- Sets the height of a lathe tool holder: it rests on top of the tool post, and the holder hangs from it.
- Datum: the axis of the upright M10 × 1 stud on which it runs.
- The post's top begins 8.65 mm to one side of the axis, along a straight edge. At least 3 mm of flat overlap is wanted.
- On the opposite side, nothing may reach beyond 13.9 mm from the axis, or it could foul the chuck.
- A spring washer of 16 mm outside diameter and a lock nut sit on top. Fingers hold this piece while the lock nut is tightened to about 3 N·m.
- Stud length is scarce: up to 7 mm of thickness is available.
- It carries the holder's 0.6 kg, and is turned with oily fingers among coolant and chips.
- Make 1,500 a year.

Two distances settle the diameter: enough reach over the post's edge, and no more than 13.9 mm on the chuck side. At 26 mm across, the nut reaches 4.35 mm over the post, almost 4 of it flat inside the 0.4 mm edge chamfer.

The load is small, so free-cutting 11SMnPb30 is enough. It turns and knurls quickly, and zinc plating protects it from coolant. Seat and thread are cut in one chucking, which keeps the seat square to the stud so that the height does not wander as the nut turns.

A thickness of 5 mm leaves three full pitches of thread between the countersinks and gives a rim that fingers can hold, and saves stud length for adjustment. The rim has a diamond knurl, 80 grooves of each hand at 30°, for grip with oily fingers. The thread is countersunk at both ends.

The model, in FreeCAD:

```python
"""Height nut."""

import FreeCAD as App
import Part
from FreeCAD import Vector

SINK = 0.4  # chamfer at the mouths of tapped holes
STUD_D = 10
KNURL_D, KNURL_H, KNURL_EDGE = 26, 5, 0.4
KNURL_TEETH, KNURL_DEEP, KNURL_HELIX = 80, 0.3, 30  # diamond knurl, DIN 82 RGE 1.0

X, Z = Vector(1, 0, 0), Vector(0, 0, 1)


def rims(shape, radius):
    """Circular edges of the given radius."""
    return [e for e in shape.Edges
            if isinstance(e.Curve, Part.Circle) and abs(e.Curve.Radius - radius) < 1e-6]


nut = Part.makeCylinder(KNURL_D / 2, KNURL_H)
nut = nut.cut(Part.makeCylinder(STUD_D / 2, KNURL_H + 2, Vector(0, 0, -1)))
nut = nut.makeChamfer(KNURL_EDGE, rims(nut, KNURL_D / 2))
nut = nut.makeChamfer(SINK, rims(nut, STUD_D / 2))

# Turn the cylinder's seam into the grooves, so that it splits no diamond
pitch = 360 / KNURL_TEETH
nut = nut.rotated(Vector(), Z, pitch / 4)

# Diamond knurl: vee grooves of both hands
corners = [
    Vector(KNURL_DEEP, 0, -KNURL_H),
    Vector(0, KNURL_DEEP, -KNURL_H),
    Vector(-KNURL_DEEP, 0, -KNURL_H),
    Vector(0, -KNURL_DEEP, -KNURL_H),
]
bar = Part.Face(Part.makePolygon(corners + corners[:1])).extrude(Vector(0, 0, 2 * KNURL_H))
for helix in KNURL_HELIX, -KNURL_HELIX:
    groove = bar.rotated(Vector(), X, helix)
    groove.translate(Vector(KNURL_D / 2, 0, KNURL_H / 2))
    nut = nut.cut([groove.rotated(Vector(), Z, i * pitch) for i in range(KNURL_TEETH)])

result = nut
Part.show(result)
```
